Some customers add a zone switch at a robot's elbow. We supply the targets that trip it, two on each robot, so 800 a year.

Datum: the elbow's flat side face. It has fifteen M4 threads, 10 mm deep, at radius 84 mm and 15° apart, with one place left out. Only four are for the targets, those above the elbow's axis when the forearm is level, so the customer can choose where the zone begins and ends. Two targets may sit in neighbouring holes. Inside them a reducer flange of radius 72.5 mm stands out from the face. The lower arm passes 26 mm above the face, but a boss on it comes within 3 mm, and its path crosses the room of a target in any of the other eleven threads. The switch needs a target at least 15 mm high and 15 mm wide that reads the same from every side. Roller force is a few newtons. Spatter and dust; the targets are moved with a hex key.

A round post reads the same from every side and needs no alignment, so I turn it from 6061-T6 bar and paint it.

Neighbouring threads are 2 × 84 × sin 7.5° = 21.9 mm apart. A diameter of 18 mm leaves 3.9 mm between two posts and 2.5 mm to the reducer flange. The height is also 18 mm, which suits the switch and clears the passing arm by 8 mm. That holds only in the four threads above the axis. In any of the other eleven the post would stand 15 mm into the path of the arm's boss and be struck. Those threads look the same and hold nothing else, so they must be left out of the elbow before we supply targets.

One M4 screw holds it. A 10 mm bore seats the head 12 mm down, where the roller doesn't reach it. Spatter and dust can still get in at the open mouth, so the screw's socket is filled with grease to keep it free for the key. The 6 mm left beneath, with a 4.5 mm hole, lets a short M4 × 12 screw engage 6 mm of thread.

CAD program (CadQuery, mm):

```python
"""Limit dog."""

import cadquery as cq

LEAD = 0.5

# trips an optional zone switch, which is not fitted
dog = (
    cq.Workplane("XY")
    .circle(18 / 2)
    .extrude(18)
    .faces(">Z")
    .workplane()
    .cboreHole(4.5, 10, 12)
)

# a lead-in on each proud corner: both ends, then the mouth of the small bore
dog = dog.faces("<Z or >Z").edges().chamfer(LEAD)
dog = dog.faces("|Z").edges(cq.selectors.RadiusNthSelector(0)).chamfer(LEAD)

result = dog
```
